A gripping hand, two to a robot and 40 a year, needs a body that joins the wrist's output to the palm and houses the finger drives. From the output's face, counted towards the fingers, the output has a 16 mm pilot, a 3 mm dowel and four M4 threads on a 26 mm circle; two drives, each 15 x 30 mm in section and centred 25 mm either side of the axis, lie from 5 to 41, and the palm, a disc of 74.9 mm with two M3 threads in its rim, lies from 50 to 57. Behind the face the wrist's 55 mm gear case should be hidden up to the wrist's cover, 80 mm across, which ends at -18.5, and the hand carries 3 kg held 107 mm ahead of the face and a twist of up to 28 N m.

Everything here is round about one axis, so I turn the body from 6061, drill it and paint it. It is a cup of 80 mm, flush with the wrist's cover, with a 4 mm floor that bolts to the output. The floor has the pilot bore, a dowel hole and four M4 holes.

The drives' far corners lie within 35.8 mm of the axis, so the bore has a radius of 36.7. At the mouth it opens to 37.5 for 7 mm, which makes a seat for the palm. Two M3 screws through the wall hold it. At 28 N m each takes 28 / 0.075 = 373 N, which is little for an M3.

Behind the floor a skirt with a 2.5 mm wall runs back to -17.5. It hides the gear case and leaves 1 mm to the cover while the hand rolls. Each side has two 2.2 mm vents.

The model, in OpenSCAD:

```openscad
// Hand body. A cup on the wrist's output; z = 0 is the output's face, and z runs back from it, away from the fingers.

$fn = 96;
eps = 0.01;

RUNNING_GAP = 0.5; // each side of a seam where two links' shells turn past each other
LEAD = 0.5; // lead-in chamfers
CLEAR_3 = 3.4;
CLEAR_4 = 4.5;
WRIST_COUNT = 4;
WRIST_OUT_PCD = 26;
PILOT_D = 16;
DOWEL_D = 3;
PALM_AT = 175;
A7_OUT = 118;
HAND_SEAM = 100;
HAND_R = 40;
HAND_WALL = 2.5;
HAND_FLOOR = 4;
PALM_T = 7;
HAND_VENTS = [-67, -24]; // two small holes in each side
HAND_VENT_D = 2.2;

rim = A7_OUT - PALM_AT;
skirt = A7_OUT - HAND_SEAM - RUNNING_GAP;
bore = HAND_R - HAND_WALL;

module shell() {
    rotate_extrude($fn = 288)
        polygon([
            [PILOT_D / 2, -LEAD], [PILOT_D / 2 + LEAD, 0],
            [bore, 0],
            [bore, skirt],
            [HAND_R - LEAD, skirt], [HAND_R, skirt - LEAD],
            [HAND_R, rim + LEAD], [HAND_R - LEAD, rim],
            [bore + LEAD, rim], [bore, rim + LEAD],
            [bore, rim + PALM_T],
            [bore - 0.8, rim + PALM_T],
            [bore - 0.8, -HAND_FLOOR],
            [PILOT_D / 2, -HAND_FLOOR]
        ]);
}

// Dowel hole and bolt circle for a joint's output.
module flange_holes(out_pcd, count, depth) {
    translate([out_pcd / 2, 0, -depth - eps])
        cylinder(h = depth + 2 * eps, d = DOWEL_D + 0.2);
    for (k = [0 : count - 1])
        rotate([0, 0, (k + 0.5) * 360 / count])
            translate([out_pcd / 2, 0, -depth - eps])
                cylinder(h = depth + 2 * eps, d = CLEAR_4);
}

// A plain hole from the outside of the shell towards its axis.
module side_hole(angle, z, diameter, depth) {
    rotate([0, 0, angle])
        translate([HAND_R - depth, 0, z])
            rotate([0, 90, 0])
                cylinder(h = depth + eps, d = diameter);
}

difference() {
    shell();
    flange_holes(WRIST_OUT_PCD, WRIST_COUNT, HAND_FLOOR);
    for (a = [0, 180]) {
        side_hole(a, rim + PALM_T / 2, CLEAR_3, 4);
        for (x = HAND_VENTS)
            side_hole(a + 90, rim - x, HAND_VENT_D, 4);
    }
}
```
